A robot's upper arm is an open tub; this frame finishes its top edge and holds a removable service panel.

Datum: shoulder axis, on the tub's upper edge; x toward the elbow.
- The tub's outline is two arcs, 52 mm radius at x = 0 and 48 mm at x = 240, with their tangents. Its wall is 3 mm.
- M3 threads in the tub at (52.7, ±40.6) and (208.7, ±38.0).
- A fixed pulley hub of 78 mm diameter rises through the frame at the shoulder; the arm turns round it. The fixed housing above begins 9 mm over the tub's edge.
- The panel is 3.04 mm sheet. It must lie flush and come off with the arm in place, so it stays 55 mm clear of the shoulder axis.
- Cable clamps stand 3.7 mm above the edge, within 35 mm of the centre line, from x = 94 to 204.

People brush against it. 100 a year.

Height is decided by what lies above and below. The fixed housing starts 9 mm up, so an 8 mm frame leaves a 1 mm running gap. With the panel let in by 3.04 mm, its underside is 5 mm over the tub, which clears the cable clamps by 1.2 mm.

I mill it from 6061 plate and powder coat it. The shoulder opening is 81 mm, 1.5 mm clear of the hub all round. Together with the low gap above, that makes a narrow, bent way in for dust.

The panel's recess begins 6 mm inside the outline. Within it, a ledge reaches in to 15 mm, and inside that the frame is open for hands, belts and clamps. The four screw holes go through the ledge, so the same M3 screws hold panel and frame.

The outer top edge has a 3 mm chamfer, which takes the sharp corner off a moving arm and leaves 3 mm of flat beside the panel.

CAD program (FreeCAD, mm):

```python
"""Upper rim."""

import math
import FreeCAD as App
import Part
from FreeCAD import Vector

UP = Vector(0, 0, 1)
BOTH = (-1, 1)

CLEAR = {2: 2.4, 2.5: 2.9, 3: 3.4, 4: 4.5, 5: 5.5, 6: 6.6, 8: 9}
GAUGE = 3.04
UPPER_L = 240
SHOULDER_R = 52
ELBOW_R = 48
SHOULDER_RETAINER = (54.5, 78, 34.5)
UPPER_RIM = 8
LINK_WALL = 3
RIM_W, RIM_CHAMFER, RIM_LEDGE, PANEL_START, PANEL_CLEAR = 6, 3, 15, 46, 55
LOBE_BLEND, LOBE_X = 7.5, (52, 208)


def break_top(part, size):
    top = part.BoundBox.ZMax
    return part.makeChamfer(size, [e for e in part.Edges if abs(e.CenterOfMass.z - top) < 0.01])


def link_outline(length, r0, r1, inset=0):
    """Two circles and their tangents."""
    r0, r1 = r0 - inset, r1 - inset
    lean = math.asin((r0 - r1) / length)
    x, y = math.sin(lean), math.cos(lean)
    start, end = Vector(r0 * x, r0 * y, 0), Vector(length + r1 * x, r1 * y, 0)
    low_start, low_end = Vector(start.x, -start.y, 0), Vector(end.x, -end.y, 0)
    return Part.Face(Part.Wire([
        Part.LineSegment(low_start, low_end).toShape(),
        Part.Arc(low_end, Vector(length + r1, 0, 0), end).toShape(),
        Part.LineSegment(end, start).toShape(),
        Part.Arc(start, Vector(-r0, 0, 0), low_start).toShape(),
    ]))


def lobe_points(length, r0, r1):
    lean, r = math.asin((r0 - r1) / length), r0 - LINK_WALL - LOBE_BLEND
    return [(r * math.sin(lean) + s * math.cos(lean), way * (r * math.cos(lean) - s * math.sin(lean))) for s in LOBE_X for way in BOTH]


UPPER_LINK = (UPPER_L, SHOULDER_R, ELBOW_R)


def panel(link, inset, start, clear, radius, low, high):
    """The service panel's opening from low to high, with its corners at start rounded."""
    height = high - low
    shape = link_outline(*link, inset).extrude(UP * height)
    shape = shape.cut(Part.makeBox(100 + start, 200, height, Vector(-100, -100, 0)))
    # The cylinder's seam is turned away from the panel
    shape = shape.cut(Part.makeCylinder(clear, height).rotated(Vector(0, 0, 0), UP, 180))
    corners = []
    for e in shape.Edges:
        c = e.CenterOfMass
        if abs(c.z - height / 2) < 0.01 and abs(c.x - start) < 0.01 and math.hypot(c.x, c.y) > clear + 0.01:
            corners.append(e)
    return shape.makeFillet(radius, corners).translated(UP * low)


def link_rim(link, height, opening):
    """The chamfered frame that closes a link round its shaft and carries the service panel."""
    rim = break_top(link_outline(*link).extrude(UP * height), RIM_CHAMFER)
    rim = rim.cut(panel(link, RIM_W, PANEL_START, PANEL_CLEAR, 3, height - GAUGE, height))
    rim = rim.cut(panel(link, RIM_LEDGE, PANEL_CLEAR + 3, PANEL_CLEAR, 6, 0, height))
    rim = rim.cut(Part.makeCylinder(opening / 2, height))
    for x, y in lobe_points(*link):
        rim = rim.cut(Part.makeCylinder(CLEAR[3] / 2, height, Vector(x, y, 0)))
    return rim


result = link_rim(UPPER_LINK, UPPER_RIM, SHOULDER_RETAINER[1] + 3)
Part.show(result)
```
